A toy robot's joints are held on both sides of each servo. This is the plain bearing on the side away from the output: it stays with the servo while the limb rocks round it, at 50 rpm at most, unlubricated and indoors.

Depths are measured inward from the limb's outer face:
- limb: recess 8.2 mm across and 1.0 deep, then a 7.0 mm bore from 1.0 to 3.9;
- servo: a post 4.8 mm across, its tip at 4.8, standing on a face at 6.05;
- a 2.5 mm tapping screw runs into the post; its head is 4.75 mm across and 2.1 high, and nothing may stand proud of the limb.

The worst load is a 20 N pull at the fist, 127 mm out, on bearings 27 mm apart: 94 N radially. The bush also keeps the limb from sliding off outward. We need 420,000 a year.

Acetal runs dry against moulded plastic, and moulding suits the number. The shaft is 6.8 mm, giving 0.2 mm of running play in the bore. Over the 2.9 mm running length, 94 N makes 94 / (6.8 × 2.9) = 4.8 MPa, a light load for a joint that only rocks.

An 8 mm flange, 0.9 mm thick, retains the limb. In the 1.0 mm recess it leaves 0.1 mm of end play, and its outer face ends flush.

The inner end has a 4.9 mm socket that fits over the post. The socket's floor seats on the post's tip, so tightening the screw clamps bush to post and never pinches the limb. The bush stops 0.05 mm short of the servo's face to make sure of that. A well 5.2 mm across and 2.1 mm deep sinks the screw's head, with 2.7 mm of solid acetal beneath it.

The part in CadQuery (millimetres):

```python
"""Idler bush."""

import cadquery as cq

BACK = -13
POST_D = 4.8
POST_TIP = -14.4
YOKE_OUT = 19.2
BUSH_D = 6.8
BUSH_FLANGE = (8, 0.9)
BUSH_WELL = (5.2, 2.1)
FIT = 0.1


def make_idler_bush():
    """The joint's second bearing, on the servo's back; it shares tilting loads with the ball bearing on the output side.
    Z runs inward, and the limb's outer face is at Z = -YOKE_OUT, so a depth in the brief is Z + 19.2."""
    outer = cq.Workplane("XY", origin=(0, 0, -YOKE_OUT))
    back = cq.Workplane("XY", origin=(0, 0, BACK))
    return (
        outer.circle(BUSH_D / 2).extrude(BACK - 0.2 + YOKE_OUT)
        .faces(">Z").edges().chamfer(0.2)
        .copyWorkplane(outer).circle(BUSH_FLANGE[0] / 2).extrude(BUSH_FLANGE[1])
        .copyWorkplane(outer).circle(BUSH_WELL[0] / 2).cutBlind(BUSH_WELL[1])
        .copyWorkplane(back).circle((POST_D + FIT) / 2).cutBlind(POST_TIP - BACK)
        .copyWorkplane(outer).circle(2.7 / 2).cutBlind(BACK + YOKE_OUT)
    )


result = make_idler_bush()
```
